- Needed: 600,000 a year, two to each folding quadcopter, one under each rear arm. It closes the arm and keeps the motor in place.
- Datum: rotor axis, z 0 at the pod's underside, x toward the hinge, mm.
- The underside is level to x 16.5, then rises to z 5.1 at x 53.5 and z 8.1 at x 57. The arm's walls end 1.1 above it, but from x 0.5 out to the tip the pod's skirt ends at z 5.2 and only the snap tongues reach lower.
- Screws, 1.4, at x 32 and 46; the arm's bosses end 4 above the underside. Snap barbs on the 15 mm pod at 122° and 238° from the x direction.
- Hinge post, up to 3.5 thick, at x 65. As the body closes, a spring nose of 0.7 radius rises past the root 3.1 beyond the hinge, 5° to one side on a left arm and to the other on a right arm.
- Motor can 7 across, axis z 6.2, face x 7; a 2.4 foam pad, squeezed by a third, pushes it with 5 N.
- The body's two rear feet end at z -6.4. With its arms open the craft stands on them and on the front legs, which end 4.3 higher, so it leans nose down and the floor under this arm's tip is at z -7.5. Folded, the legs are up and the front comes down on the tips of the rear arms.

Left and right arms differ here only in where the spring's nose comes through. I cut that passage on both sides of the centre line, so the cover is symmetrical and one mould makes all 600,000.

It is ABS with a 1.1 mm floor that follows the arm's underside. A rim 5.2 mm high wraps the pod, with two slots for the snap barbs, and the two screws hold the rest. Their heads sit in counterbores 3 mm deep. The hole for the hinge post is 3.6 mm.

The foam pad gets 1.6 mm between floor and can, which squeezes it by a third. Ribs 1.1 mm thick frame the floor under it, and a cross rib at x 6.9 stops the can 0.1 mm ahead of its face.

Below the tip stands a hollow stub 4.2 mm long, which stays 3.3 mm off the floor while the arms are open and carries the craft's front when they are folded, and a flat sole 0.6 mm deep runs back under the front part of the motor.

CAD program (build123d, mm):

```python
"""Rear cover."""

import functools
import math
from build123d import *

WALL = 1.0
SKIN = 1.1  # arms, flat covers and thin rims
RIB = 0.9
DRAFT = 1.0
RIB_DRAFT = 0.6
PLAY = 0.2  # running fits, on the diameter
FAR = 120  # beyond any piece
SEAM_Z, REAR_SEAM_Z = 33, 23.1
FRONT_ARM = 63
FRONT_SWEEP = -23
REAR_ARM = 65
REAR_SWEEP = 20
FRONT_Z, REAR_Z = 28.2, 6.4  # underside of each pod
FRONT_POCKET, REAR_POCKET = (SEAM_Z, 40.2), (14.5, REAR_SEAM_Z)
END_PLAY = 0.2  # over each root, which a rubber ring holds down on its boss
ROOT_R = 3.6
POST_D = 3.4
ARM_W = 9.6
FRONT_ROOT = (FRONT_POCKET[0] - FRONT_Z, FRONT_POCKET[1] - END_PLAY - FRONT_Z)
REAR_ROOT = (REAR_POCKET[0] - REAR_Z, REAR_POCKET[1] - END_PLAY - REAR_Z)
FRONT_TOP = [(-10, 10.9), (8, 10.9), (38, FRONT_ROOT[1]), (70, FRONT_ROOT[1])]
FRONT_UNDER = [(-10, 0), (53, 0), (57.2, FRONT_ROOT[0]), (70, FRONT_ROOT[0])]
REAR_TOP = [(-10, 11.5), (10, 11.5), (52.5, 17.8), (56, REAR_ROOT[1]), (70, REAR_ROOT[1])]
REAR_UNDER = [(-10, 0), (16.5, 0), (53.5, 5.1), (57, REAR_ROOT[0]), (70, REAR_ROOT[0])]
POD_R, POD_H = 7.5, 12.1
BAND_R = 8.9  # the cover's rim round the pod, a full wall outside the snap tongues
REAR_TIP = (7.7, 6.5)  # the rear rim's reach, and the radius of its corners
FRONT_BAND, REAR_BAND = (1.5, 6.9), (0.5, 5.2)  # where it ends in x, and its height
FRONT_CATCHES, REAR_CATCHES = (190,), (122, 238)  # snap tongues round the pod
TONGUE_ARC, BARB, BARB_Z, BARB_PLAY = 26, 0.35, 1.3, 0.1
COVER_SCREWS, COVER_SEAT = (32, 46), 3
COVER_RAILS = (-2.2, 30, 3, 3.4)  # from x, to x, y, top
STUB_X, STUB_D, STUB_H = -5.5, 3.6, 4.2
SOLE = (-2.8, 16, 3.8, 0.6)  # under a rear motor: from x, to x, half width, height
LEG_PIVOT, LEG_Y = (-3.7, 3.1), 6.45
LEG_SLOT, LEG_SLOT_END, LEG_SLOT_H, BAND_Y = 3.4, -7.7, 5.85, 9.6
PIN_D = 1.5
PIN_TIP = 8.8
RIDGE_H, RIDGE_TOP, RIDGE_FLANK, RIDGE_FROM = 0.28, 0.2, 40, 1.3  # on each wall of the slot, from so far above the pin; it holds with about 15 N mm
MOTOR_X = 7
MOTOR_Z = 6.2
MOTOR_PLAY = (0.1, 0.2)
GRIP = 0.04
FRONT_NOSE, REAR_NOSE = 165, 195  # way from the hinge to the spring's nose, which lies past the hinge so that folding lifts it out
NOTCH_R = 2.9
NOTCH_FLOOR = 0.2
NOTCH_FLANK = 55
SMALL = 1.4
BOSS_D = 3.2


def slope(angle):
    return math.tan(math.radians(angle))


def whole(half):
    """An outline from its half on +x."""
    return [*half, *[(-x, y) for x, y in reversed(half)]]


def polar(centre, angle, along, across=0):
    """The point so far along a line from centre at that angle, and so far to the line's left."""
    c, s = math.cos(math.radians(angle)), math.sin(math.radians(angle))
    return centre[0] + along * c - across * s, centre[1] + along * s + across * c


def level(line, x):
    """Height of a polyline at x."""
    (x0, z0), (x1, z1) = next(pair for pair in zip(line, line[1:]) if x <= pair[1][0])
    return z0 + (z1 - z0) * (x - x0) / (x1 - x0)


def shifted(points, by, closed=True):
    """A polyline moved to its left; an anticlockwise outline shrinks."""
    n, moved = len(points), []
    for k, point in enumerate(points):
        sides = [(points[i % n], points[(i + 1) % n]) for i in (k - 1, k) if closed or 0 <= i < n - 1]
        normals = [Vector(a[1] - b[1], b[0] - a[0]).normalized() for a, b in sides]
        step = (normals[0] + normals[-1]) * by / (1 + normals[0].dot(normals[-1]))
        moved.append((point[0] + step.X, point[1] + step.Y))
    return moved


def outline(points, radius=0, inset=0):
    """A polygon with rounded corners (one radius, or one for each corner), inset all round."""
    radii = list(radius) if isinstance(radius, (list, tuple)) else [radius] * len(points)
    if sum(a[0] * b[1] - b[0] * a[1] for a, b in zip(points, [*points[1:], points[0]])) < 0:
        points, radii = points[::-1], radii[::-1]
    corners = shifted(points, inset)
    with BuildSketch() as sketch:
        Polygon(*corners, align=None)
        for k, r in enumerate(radii):
            a, b, c = (Vector(corners[(k + i) % len(corners)]) for i in (-1, 0, 1))
            if r:
                fillet(sketch.vertices().sort_by_distance(b)[0], r - math.copysign(1, (b - a).cross(c - b).Z) * inset)
    return sketch.face()


def tapered(points, z0, z1, radius=0, draft=DRAFT, inset=0, at=None):
    """A prism from z0 to z1 that narrows toward z1; it has the outline's size at z0, or at the height given."""
    at, way = z0 if at is None else at, math.copysign(1, z1 - z0)
    ends = [Pos(0, 0, z) * outline(points, radius, inset + (z - at) * way * slope(draft)) for z in (z0, z1)]
    return Solid.make_loft([end.outer_wire() for end in ends], ruled=True)


def corners(x0, x1, y0, y1):
    return [(x0, y0), (x1, y0), (x1, y1), (x0, y1)]


def rib(x0, x1, y0, y1, root, tip, radius=0, draft=RIB_DRAFT):
    """A drafted block that has these sizes at its tip."""
    return tapered(corners(x0, x1, y0, y1), root, tip, radius, draft, at=tip)


def peg(at, d, root, tip, draft=RIB_DRAFT):
    """A drafted boss, or the pin of a hole, of diameter d at its tip."""
    plane = Plane((*at, root), x_dir=(1, 0, 0), z_dir=(0, 0, tip - root))
    if not draft:
        return Solid.make_cylinder(d / 2, abs(tip - root), plane)
    return Solid.make_cone(d / 2 + abs(tip - root) * slope(draft), d / 2, abs(tip - root), plane)


def slab(profile, plane, radius=0):
    """A profile drawn right through, square to its plane."""
    return Solid.extrude(plane.offset(-FAR) * outline(profile, radius), plane.z_dir * 2 * FAR)


def under(line, plane=Plane.XZ, radius=0):
    """All that lies below a polyline."""
    return slab([*line, (line[-1][0], -FAR), (line[0][0], -FAR)], plane, [0, *[radius] * (len(line) - 2), 0, 0, 0])


def arm_bar(length, top, underside, wall=0):
    """An arm without its pod, or with wall the channel inside it."""
    half, root = ARM_W / 2, ROOT_R + underside[-1][1] * slope(DRAFT)
    end = length - 2.7 + wall if wall else length + root
    plan = [(0, -half), (length - 22, -half), (length - 8, -root), (end, -root), (end, root), (length - 8, root), (length - 22, half), (0, half)]
    with BuildPart() as bar:
        if wall:
            add(tapered(plan, -1, 20, inset=wall, at=0))
            add(under(shifted(top, -wall, False)), mode=Mode.INTERSECT)
        else:
            add(tapered(plan, -1, 20, [0, 30, 30, root - 0.1, root - 0.1, 30, 30, 0], at=0))
            add(under(top, radius=3), mode=Mode.INTERSECT)
            add(under(underside, radius=1.5), mode=Mode.SUBTRACT)
            for way, radius in ((1, 0.9), (-1, 0.6)):
                flats = [f for f in bar.faces() if way * f.normal_at().Z > 0.5]
                sides = [e for f in bar.faces() if abs(f.normal_at().Z - slope(DRAFT)) < 0.005 and f.center().X > 1 for e in f.edges()]
                fillet([e for f in flats for e in f.edges() if e in sides], radius)
    return bar.part


ALONG_Y = Plane(origin=(0, 0, 0), x_dir=(1, 0, 0), z_dir=(0, -1, 0))  # its x and y are the body's x and z; its z is -y
FRONT = dict(length=FRONT_ARM, top=FRONT_TOP, underside=FRONT_UNDER, band=FRONT_BAND, catches=FRONT_CATCHES)
REAR = dict(length=REAR_ARM, top=REAR_TOP, underside=REAR_UNDER, band=REAR_BAND, catches=REAR_CATCHES)
LEG_WALL = LEG_Y - LEG_SLOT / 2  # outer face of the wall beside the leg
LEG_RELIEF = 5.9  # the pod's skirt is cut away up to here for the folded leg


def arm_seam(underside):
    return shifted(underside, SKIN, False)


def pod(wall=0):
    return Solid.make_cone(POD_R - wall, POD_R - wall - (POD_H - wall) * slope(DRAFT), POD_H - wall)


def sector(profile, middle, arc):
    """A profile (radius, z) swept about the rotor axis."""
    with BuildPart() as part:
        with BuildSketch(Plane.XZ):
            Polygon(*profile, align=None)
        revolve(axis=Axis.Z, revolution_arc=arc)
    return part.part.rotate(Axis.Z, middle - arc / 2)


def catch_slot(angle):
    inner, outer = POD_R - RIB - 0.8, POD_R + BARB + BARB_PLAY
    return sector([(inner, -1), (outer, -1), (outer, BARB_Z + BARB_PLAY), (inner, BARB_Z + BARB_PLAY)], angle, TONGUE_ARC + 4)


@functools.cache
def arm_skin(front):
    kind = FRONT if front else REAR
    with BuildPart() as skin:
        add(pod())
        fillet(skin.edges().sort_by(Axis.Z)[0], 0.6)
        chamfer(skin.edges().sort_by(Axis.Z)[-1], 0.3)
        add(arm_bar(kind["length"], kind["top"], kind["underside"]))
    return skin.part


def boss_top(underside, x):
    return level(underside, x) + COVER_SEAT + WALL


def notch(hinge, angle, top, bottom):
    mouth = NOTCH_FLOOR + 1.3 * slope(NOTCH_FLANK)
    plan = [(NOTCH_R, NOTCH_FLOOR), (NOTCH_R, -NOTCH_FLOOR), (NOTCH_R + 1.3, -mouth), (NOTCH_R + 1.3, mouth)]
    return tapered([polar(hinge, angle, *corner) for corner in plan], top, bottom, draft=0.5, at=bottom)


def open_notch(front):
    """The way from the hinge to the notch that holds the arm open."""
    return (FRONT_NOSE - FRONT_SWEEP if front else REAR_NOSE - REAR_SWEEP) - 180


def ridge(start, end, grow=0):
    """The leg's detent ridge along y, about the pivot, on the slot's wall at +z; grown, its groove in the leg."""
    top = LEG_SLOT / 2 - RIDGE_H - grow
    section = [(RIDGE_TOP / 2, top), (RIDGE_TOP / 2 + 0.5 / slope(RIDGE_FLANK), top + 0.5)]
    return Solid.extrude(Plane.XZ.offset(-start) * outline(whole(section)), (0, end - start, 0))


def leg_slot():
    pivot = Location((LEG_PIVOT[0], LEG_Y, LEG_PIVOT[1]), (90, 0, 0))
    ridges = [pivot * Rot(0, turn, 0) * ridge(RIDGE_FROM, 4) for turn in (0, 180)]
    return tapered(corners(LEG_SLOT_END, 12, LEG_WALL, LEG_WALL + LEG_SLOT), -1, LEG_SLOT_H, draft=0.5, at=LEG_PIVOT[1]) - ridges


def pin_hole():
    """With a lead-in where the pin enters the rim."""
    return ALONG_Y * peg(LEG_PIVOT, PIN_D - GRIP, 25, -PIN_TIP, 0).fuse(peg(LEG_PIVOT, PIN_D + 0.4, 25, 7.9, 0), peg(LEG_PIVOT, PIN_D - GRIP, 7.9, 7.3, 20.1))


def cover_counterbores(underside):
    return [peg((x, 0), BOSS_D, -1, level(underside, x) + COVER_SEAT) for x in COVER_SCREWS]


@functools.cache
def cover(front):
    length, top, underside, (band_x, band_h), catches = (FRONT if front else REAR).values()
    tip, side, radii = (BAND_R + 0.05, BAND_Y, [BAND_R - 0.1, 0, 0, 2]) if front else (REAR_TIP[0], BAND_R, [REAR_TIP[1], 0, 0, REAR_TIP[1]])
    start, end, rail_y, rail_top = COVER_RAILS
    with BuildPart() as rim:
        add(tapered(corners(-tip, band_x - 0.05, -BAND_R, side), 0, band_h, radii, at=SKIN))
        ends = rim.edges().filter_by(lambda e: e.center().X < band_x - 0.5 and abs(e.tangent_at().Z) < 0.1)
        chamfer(ends.group_by(Axis.Z)[-1], 0.35)
        fillet(rim.edges().filter_by(lambda e: e.center().X < band_x - 0.5 and e.center().Z < 0.01), 0.3)
        flat = (-12, 12, LEG_WALL - SKIN - 0.05, 12) if front else (-12, SKIN + 0.1 - tip, -12, 12)  # the wall beside the leg, or at the tip
        add(peg((0, 0), 2 * POD_R + 0.04, band_h + 1, SKIN) - rib(*flat, 0, band_h + 2, draft=0.5), mode=Mode.SUBTRACT)
    with BuildPart() as inside:
        # A frame of ribs stiffens the cover under the motor's pad
        add([rib(start, end, y - SKIN / 2, y + SKIN / 2, 0, rail_top) for y in (rail_y, -rail_y)])
        add(rib(end - SKIN - 0.3, end - 0.3, -rail_y, rail_y, 0, rail_top))
        stop = MOTOR_X - MOTOR_PLAY[0]
        add(rib(stop - SKIN, stop, -rail_y, rail_y, 0, MOTOR_Z - 2.1))
        if front:
            add(rib(start + 0.3, LEG_RELIEF - 0.4, rail_y, LEG_WALL - 0.5, 0, rail_top))
            x, z = LEG_PIVOT
            add(rib(x - 1.8, x + 1.8, -12, -rail_y, 0, z + 1.8) & peg((0, 0), 2 * POD_R + 1, 0, band_h, 0))  # takes the grooves of the leg's pin
        add([peg((x, 0), 5.1, 0, boss_top(underside, x)) for x in COVER_SCREWS])
        add(under(shifted(underside, WALL / 2, False)), mode=Mode.SUBTRACT)
    with BuildPart() as part:
        add(arm_skin(front) & under(arm_seam(underside)))
        add([rim.part, inside.part])
        if front:
            add(rib(0, LEG_RELIEF - 0.1, LEG_WALL - SKIN, LEG_WALL + 0.3, SKIN, band_h, draft=0.5))
            add([leg_slot(), pin_hole(), rib(band_x - 0.05, 12, LEG_WALL - 0.02, 12, band_h + 1, LEG_SLOT_H - 0.5, draft=0)], mode=Mode.SUBTRACT)
        else:
            add(peg((STUB_X, 0), STUB_D, WALL / 2, -STUB_H, 2))
            fillet(part.edges().sort_by(Axis.Z)[0], 0.6)
            add(rib(SOLE[0], SOLE[1], -SOLE[2], SOLE[2], 0.2, -SOLE[3], 1, 20))
            # The spring's nose comes up through the root as the body is closed, on either side
            add([notch((length, 0), side * open_notch(False), REAR_ROOT[0] + 2, REAR_ROOT[0] - 1) for side in (1, -1)], mode=Mode.SUBTRACT)
            add(peg((STUB_X, 0), STUB_D - 2 * WALL, SKIN, SKIN - STUB_H), mode=Mode.SUBTRACT)
        add([*[catch_slot(angle) for angle in catches], *cover_counterbores(underside)], mode=Mode.SUBTRACT)
        add([peg((x, 0), SMALL + 0.2, 0, 12, 0) for x in COVER_SCREWS] + [peg((length, 0), POST_D + PLAY, 0, 20, 0)], mode=Mode.SUBTRACT)
    return part.part


result = cover(False)
```
